This plate joins one side of a tilting conveyor to the carriage that slides on its upright. 300 a year.

Datum: upright's centre line, at pivot height; x toward the infeed, z up.
- Pivot: 14 mm pin at (42, 0).
- The conveyor's rail swings across the inner face, from level to 45 degrees down toward +x. An M8 lever stud on it moves at 100 mm radius.
- The stud's nut has radial ridges 0.75 degrees apart, at radii 82 to 88 and 112 to 118. A brake lining, 23 mm across, slides between them.
- Slide pad on the outer face: M6 threads at x = ±15, z = -20 and -100.
- Height clamp: M8 screws at x = 0 and 39, z = -135 and -175; a 16 mm bush at (-48, -141).
- Crossbar end: four M6 on a 37 mm square about (36, -212).
- Rail and upright are 20 mm apart, shared with the pad.
- Load: 1.9 kN at the stud, 0.8 kN of weight at the pivot.

The plate has to fit a 20 mm gap beside the pad, so it must be flat and thin. Laser-cut S235, 5 mm thick, is enough: if stud force and weight add up at the pivot, 2.7 kN on 14 x 5 mm is 39 MPa.

The outline is a leg 144 mm wide, down to the crossbar, with a sector of 124 mm radius round the pivot. The sector only needs to reach past the outer band of ridges. An 8.5 mm curved slot lets the stud swing through 45 degrees, and its ends are the tilt's stops.

Friction alone would be a poor lock here, so I mill vees 0.8 mm deep into the inner face, in two bands that match the nut. They follow each other without flats, so the nut seats wherever it is tightened. The track between them stays smooth for the lining, but not quite to its rim: the vees' tapered ends leave 21.9 mm, and the 23 mm lining laps them by 0.55 mm on each side. The vees can't end sooner, as the nut's ridges need their full depth up to radii 88 and 112. So I ask the lining's designer to bevel the rim of its sliding face, 1 mm wide and 0.2 mm deep. That leaves a flat 21 mm across, 0.45 mm clear of the vees on each side. The lining can shift by 0.35 mm, in its seat and at the pivot, so it doesn't catch there.

The rail sweeps over the pad's screws, so their holes are countersunk on that face.

The part in CadQuery (millimetres):

```python
"""Tilt plate near."""

import math
import cadquery as cq

KNEE_X = 895
SLOPE = 29  # degrees, at which the conveyor is drawn
LOCK_R = 100  # from the pivot to the clamping lever's stud
NOTCH_STEP, NOTCH_DEPTH = 0.75, 0.8  # degrees between the vees that keep the slope; they leave no flats
RIDGE_NUT_L = 36
NECK_W = 7.8
NECK_GAP = 24
NOTCH_RS = [LOCK_R + s * (RIDGE_NUT_L + NECK_GAP) / 4 for s in (-1, 1)]  # two bands, with the brake's smooth track between them
NOTCH_L = (RIDGE_NUT_L - NECK_GAP) / 2 + 0.5
TILT_AT, TILT_MAX = 975, 45  # from the conveyor's lower hinge, at KNEE_X, up its incline to the pivot; steepest slope
TILT_X = KNEE_X - TILT_AT * math.cos(math.radians(SLOPE))
TILT_T, TILT_R, TILT_TOP, TILT_BOTTOM = 5, 124, 18, -238
TILT_BACK, TILT_LEG = -68, 76  # from the upright's middle
BUSH_D = 14
BAR_PORTS = 37
BAR_AT = (36, -212)
CLAMP_Z, HEEL_X, HEIGHT_LOCK = (-135, -175), 39, (-48, -141)
PAD_SCREWS = [(x, z) for x in (-15, 15) for z in (-100, -20)]
PAD_SINK = 13.8
NUT_BUSH_D = 16


def polar(r, angle, centre=(0, 0)):
    return centre[0] + r * math.cos(math.radians(angle)), centre[1] + r * math.sin(math.radians(angle))


def bolt_circle(d, centre=(0, 0)):
    return [polar(d / 2, angle, centre) for angle in (45, 135, 225, 315)]


def square(pitch, centre=(0, 0)):
    return bolt_circle(pitch * math.sqrt(2), centre)


def side(y):
    """A workplane in x and z; a positive amount extrudes it toward -y."""
    return cq.Workplane("XZ", origin=(0, y, 0))


def arc_slot(body, centre, r, start, end, width):
    """A curved slot through the plate."""
    middle = (start + end) / 2
    inner, outer = r - width / 2, r + width / 2
    return (
        body.moveTo(*polar(outer, start, centre))
        .threePointArc(polar(outer, middle, centre), polar(outer, end, centre))
        .tangentArcPoint(polar(inner, end, centre), relative=False)
        .threePointArc(polar(inner, middle, centre), polar(inner, start, centre))
        .tangentArcPoint(polar(outer, start, centre), relative=False)
        .close()
        .cutBlind(TILT_T)
    )


def corners(body, *spots):
    edges = body.edges("|Y").vals()
    return body.newObject(
        [min(edges, key=lambda e: math.dist((e.Center().x, e.Center().z), spot)) for spot in spots]
    )


def notch_angles(lowest, highest, drawn=SLOPE):
    """Angles round a hinge, in steps from the one drawn: the slopes that can be set, and on for the width of the nut's neck."""
    spare = math.degrees(NECK_W / (2 * LOCK_R - RIDGE_NUT_L))
    first, last = math.floor((lowest - spare - drawn) / NOTCH_STEP), math.ceil((highest + spare - drawn) / NOTCH_STEP)
    return [-drawn - k * NOTCH_STEP for k in range(first, last + 1)]


def serration(angles, face):
    """Radial vees that stand on a face, round its origin."""
    half = NOTCH_L / 2
    bar = (
        cq.Workplane("YZ", origin=(-half, 0, 0))
        .polyline([(-NOTCH_DEPTH, 0), (NOTCH_DEPTH, 0), (0, NOTCH_DEPTH)])
        .close()
        .extrude(NOTCH_L)
    )
    ends = [
        cq.Solid.makeCone(NOTCH_DEPTH, 0, NOTCH_DEPTH, cq.Vector(x, 0, 0), cq.Vector(0, 0, 1))
        for x in (-half, half)
    ]
    vee = bar.val().fuse(*ends).clean()
    return cq.Workplane("XY").newObject(
        [
            vee.moved(face * cq.Location((0, 0, 0), (0, 0, 1), angle) * cq.Location((r, 0, 0)))
            for angle in angles
            for r in NOTCH_RS
        ]
    )


DRAW_SCREWS, HEEL_SCREWS = [(0, z) for z in CLAMP_Z], [(HEEL_X, z) for z in CLAMP_Z]
TILT_NOTCHES = notch_angles(0, TILT_MAX)

pivot = (TILT_X, 0)
arc_low = (TILT_LEG, -math.sqrt(TILT_R**2 - (TILT_LEG - TILT_X) ** 2))
arc_high = (TILT_X + math.sqrt(TILT_R**2 - TILT_TOP**2), TILT_TOP)

plate = (
    side(TILT_T / 2)
    .moveTo(TILT_BACK, TILT_BOTTOM)
    .lineTo(TILT_LEG, TILT_BOTTOM)
    .lineTo(*arc_low)
    .threePointArc((TILT_X + TILT_R, 0), arc_high)
    .lineTo(TILT_BACK, TILT_TOP)
    .close()
    .extrude(TILT_T)
)
plate = corners(plate, arc_high, arc_low).fillet(15)
plate = corners(plate, (TILT_BACK, TILT_TOP), (TILT_BACK, TILT_BOTTOM), (TILT_LEG, TILT_BOTTOM)).fillet(6)

plate = arc_slot(plate, pivot, LOCK_R, -TILT_MAX, 0, 8.5)
for spots, d in (
    ([pivot], BUSH_D + 0.2),
    (DRAW_SCREWS + HEEL_SCREWS, 9),
    (square(BAR_PORTS, BAR_AT), 6.6),
    ([HEIGHT_LOCK], NUT_BUSH_D),  # H7
):
    plate = plate.pushPoints(spots).circle(d / 2).cutBlind(TILT_T)

plate = (
    plate.copyWorkplane(cq.Workplane("ZX", origin=(0, TILT_T / 2, 0)))
    .pushPoints([(z, x) for x, z in PAD_SCREWS])
    .cskHole(6.6, PAD_SINK, 90)  # ISO 10642 M6; the rail swings over the heads
)

hinge = cq.Location(cq.Plane(origin=(TILT_X, TILT_T / 2, 0), xDir=(1, 0, 0), normal=(0, -1, 0)))
plate = plate.cut(serration(TILT_NOTCHES, hinge))

result = plate
```
